Needed: 120 plates a year, two per robot, to close the front ends of the hull's two prongs and carry the nose boxes.

For the left one, x runs outward from the robot's middle and z up from the ground, in mm. The prong's side plates end at y -600, with outer faces at x 146 and 268. The chin below ends at z 224 and the lid above at z 378. The nose box is 2 mm sheet; its front sheet lies flat against this plate, with the sheet's back at y -608. Four M8 × 10 button-head screws hold it, at x 191 and 247, z 240 and 335.

The box carries a small lamp and takes knocks from doors and rubble. It comes off for service, when nobody can reach behind the plate. The prong must stay watertight.

With no access from behind, the screws need threads in the plate itself. There are 8 mm between the prong's end and the box's sheet, and I fill them with solid S235. That gives each M8 screw a full diameter of thread. A 10 mm screw through the 2 mm sheet ends flush with the back, so nothing sticks into the hull. Thread lock on the screws seals the holes.

A thinner plate with weld nuts would need packing to meet the box. The 8 mm plate also spreads a knock into the prong's side plates.

The plate measures 122 × 156 mm and covers the ends of both side plates; its lower edge stands 2 mm below the chin. It is laser cut, then drilled and tapped right through, so the same piece turned over fits the other prong. It is welded in and painted with the hull, with the threads masked.

CAD program (CadQuery, mm):

```python
"""Prong plate, the left one, drawn lying flat: x is the brief's x, y is the brief's z,
and z runs forward from the plate's back, which is at the brief's y -600."""

import cadquery as cq

HULL_X = 268
SLOT_X = 146
CHIN_Z = 224
PRONG_TOP = 378
PRONG_PLATE_T = 8
NOSE_SCREWS = [(x, z) for x in (191, 247) for z in (240, 335)]

plate = (
    cq.Workplane("XY")
    .moveTo(SLOT_X, CHIN_Z - 2)
    .lineTo(HULL_X, CHIN_Z - 2)
    .lineTo(HULL_X, PRONG_TOP)
    .lineTo(SLOT_X, PRONG_TOP)
    .close()
    .pushPoints(NOSE_SCREWS)
    .circle(4)
    .extrude(PRONG_PLATE_T)
)

result = plate
```
